The gripper of a carton handler takes cartons of 400 × 300 × 305 mm and up to 25 kg by the top or a side, and this part spreads the vacuum of -45 kPa to its suction cups. Each cup is 24 mm wide, holds 12 N and screws in with a G1/8 stem; above lies a 4 mm aluminium lid of 304 × 314 mm with ten M4 clearance holes in two rows, 306 mm apart and centred, at 68 mm pitch, and a 22 mm air duct that opens on the centreline 30 mm from the middle. Under the lid hang five M6 screw heads, 7 mm deep with their washers: two 75 mm from the centreline on one side, three 117 mm from it on the other. A sealing frame cut from 1.5 mm rubber goes between them, the part should weigh under 2 kg because the arm carries it, and 100 are needed a year.

As many cups as a 300 mm face can cover: 12 × 12 at 25 mm pitch span 299 mm. Held by a long side, 25 kg then asks 8.2 N of a top cup's 12 N; held by an end, with the carton's middle 200 mm from the lips, it asks 9.7 N.

A pocket of 290 × 290 × 15 mm, milled into 20 mm 6061-T6 plate, feeds them all and brings the weight to about 1.7 kg. Its 5 mm floor gives each G1/8 thread five turns.

The vacuum presses lid and floor together with 45 kPa × 0.29² m² = 3.8 kN. Two ribs, 6 mm wide, stand between cup rows and bear it; they stop 35 mm short of the walls, so air passes round them.

A rebate 4 mm wide and 1.2 mm deep squeezes the rubber by a fifth while the lid lands on metal. The ten M4 threads sit outside it, in the two wider rims. Along the other two, 306 mm from screw to screw, the lid is too limp to squeeze the rubber that far: there it rides on the rubber, and the vacuum pulls it tight.

The model, in CadQuery:

```python
"""Manifold. The origin is on the air duct's axis, in the face under the lid; the plate's middle lies at x = 30, the cups below."""

import cadquery as cq

PITCH = {3: 0.5, 4: 0.7, 5: 0.8, 6: 1.0, 8: 1.25, 10: 1.5, 12: 1.75}
G18 = 9.73
MANIFOLD = (304, 314, 20)
MANIFOLD_X = 30
POCKET = (290, 290, 15)
POCKET_RIB, POCKET_RIBS = (220, 6), (-50, 50)  # they bear the air's 3.8 kN on lid and floor
SEAL_REBATE = (4, 1.2)
LID_SCREWS = [(MANIFOLD_X + 68 * k, y) for k in range(-2, 3) for y in (-153, 153)]
CUP_PITCH = 25
CUP_ROWS = (12, 12)


def middle(z=0):
    return cq.Workplane("XY", origin=(MANIFOLD_X, 0, z))


def rounded_block(length, width, depth, radius):
    return middle().rect(length, width).extrude(-depth).edges("|Z").fillet(radius)


def pocket(depth, wider=0):
    return rounded_block(POCKET[0] + 2 * wider, POCKET[1] + 2 * wider, depth, 9 + wider)


def holes(places, d, depth):
    return cq.Workplane("XY").pushPoints(places).circle(d / 2).extrude(-depth)


def blind_threads(body, places, m, depth):
    body = body.cut(holes(places, m, depth))
    return body.cut(holes(places, m - PITCH[m], depth + 3 * PITCH[m]))


pocket_ribs = middle().pushPoints([(0, y) for y in POCKET_RIBS]).slot2D(*POCKET_RIB).extrude(-POCKET[2])
cups = (
    middle(-POCKET[2])
    .rarray(CUP_PITCH, CUP_PITCH, *CUP_ROWS)
    .circle(G18 / 2)
    .extrude(-(MANIFOLD[2] - POCKET[2]))
)

manifold = (
    rounded_block(*MANIFOLD, 6)
    .cut(pocket(POCKET[2]))
    .cut(pocket(SEAL_REBATE[1], SEAL_REBATE[0]))
    .union(pocket_ribs)
    .cut(cups)
)
manifold = blind_threads(manifold, LID_SCREWS, 4, 10)

result = manifold
```
